Design the piece that carries the camera at the nose of a small quadcopter. Coordinates start at the centre of the frame's top face, nose toward −y, z up, in mm.
- The camera case is 21 wide, 12.5 deep and 13.8 high. Its lower front edge lies at y = −39.3, z = 5, and it tilts back by 25° so that the lens looks up. Its lower rear edge is bevelled 4.6 × 2.4.
- Two M2 screws rise from the frame at (±10, −10). Washers 4.5 across rest on this piece there, at z = 3.6, and carry a circuit board.
- The frame lies under it only as far forward as y = −17 in the middle and −23 at the sides.
- A knock of 30 N acts straight back on the lens, at y = −44.7, z = 14.7.
- It may stand in a parked car at 60 °C.
- 300 a year.

A fixed wedge holds 25° with nothing to slip. I print it in PETG, which stays firm at 60 °C, flat on its sole and without support; the underside of the nose rises at 45° for that reason.

The case lies on a 25° ramp and is bonded there. Its bevelled heel drops to a 1.6 mm floor, which the bonded case stiffens. A wall 2 mm thick at its top, reaching 8 mm up the case, stands behind it to take knocks. The seat is 21.5 mm wide, just over the case.

Behind the wall, a 3.6 mm thick tail reaches the screws and ends in two 5.5 mm posts, which double as the board's lowest spacers. The knock makes 30 × 14.7 = 441 N mm. Across the two 2.4 mm holes the tail has a section modulus of 36 mm³, so it sees 12 MPa against PETG's 45 or so. The holes open out by 0.3 mm below to lead the screws in.

The part in FreeCAD (millimetres):

```python
"""Camera seat."""

import math
import FreeCAD as App
import Part
from FreeCAD import Vector

M2_PRINTED = 2.4
LEAD_IN = 0.3
STACK_PITCH = 20  # standard 20 x 20 mm board pattern, M2
STACK = [(x * STACK_PITCH / 2, y * STACK_PITCH / 2) for y in (-1, 1) for x in (-1, 1)]
SPACER_D, SPACER_H = 5.5, 4
RETAINER_T = 0.4
POST_H = SPACER_H - RETAINER_T
CAMERA_Y, CAMERA_Z, CAMERA_TILT = -39.3, 5, 25
CAMERA_DEEP = 12.5
SEAT_W, SEAT_FLOOR, SEAT_LIP, SEAT_LIP_T = 21.5, 1.6, 0.8, 3
SEAT_BACK_H, SEAT_BACK_T, SEAT_TAIL_T = 8, 2, POST_H


def turned(point, degrees):
    p = App.Rotation(Vector(0, 0, 1), degrees).multVec(Vector(*point, 0))
    return p.x, p.y


def on_camera(y, z):
    """A point of the camera's side view in the frame's y and z."""
    dy, dz = turned((y, z), -CAMERA_TILT)
    return CAMERA_Y + dy, CAMERA_Z + dz


slope = math.radians(CAMERA_TILT)
lip, chin = on_camera(-SEAT_LIP, 0), on_camera(-SEAT_LIP, -SEAT_LIP_T)
heel = on_camera(CAMERA_DEEP, (SEAT_FLOOR - CAMERA_Z + CAMERA_DEEP * math.sin(slope)) / math.cos(slope))
crest = on_camera(CAMERA_DEEP + SEAT_BACK_T, SEAT_BACK_H)
tail = -STACK_PITCH / 2
side = [lip, chin, (chin[0] + chin[1], 0), (tail, 0), (tail, SEAT_TAIL_T), (crest[0] + 2.5, SEAT_TAIL_T), crest, on_camera(CAMERA_DEEP, SEAT_BACK_H),
        heel, on_camera((CAMERA_Z - SEAT_FLOOR) / math.sin(slope), 0), lip]
profile = Part.makePolygon([Vector(-SEAT_W / 2, y, z) for y, z in side])
seat = Part.Face(profile).extrude(Vector(SEAT_W, 0, 0))

# round front corners
outline = Part.makeBox(SEAT_W, -chin[0], 2 * SEAT_BACK_H, Vector(-SEAT_W / 2, chin[0], 0))
corners = [e for e in outline.Edges if e.BoundBox.ZLength > SEAT_BACK_H and e.CenterOfMass.y < chin[0] / 2]
seat = seat.common(outline.makeFillet(2.5, corners))

# its two posts are the stack's lowest front spacers
posts, holes = [], []
for x, y in STACK[:2]:
    foot = Vector(x, y, 0)
    post = Part.makeCylinder(SPACER_D / 2, POST_H, foot)
    post.rotate(foot, Vector(0, 0, 1), -90)  # keeps the seam inside the seat
    posts.append(post)
    holes.append(Part.makeCylinder(M2_PRINTED / 2, POST_H, foot))
    holes.append(Part.makeCone(M2_PRINTED / 2 + LEAD_IN, M2_PRINTED / 2, LEAD_IN, foot))
seat = seat.multiFuse(posts).removeSplitter()
for hole in holes:
    seat = seat.cut(hole)

result = seat
Part.show(result)
```
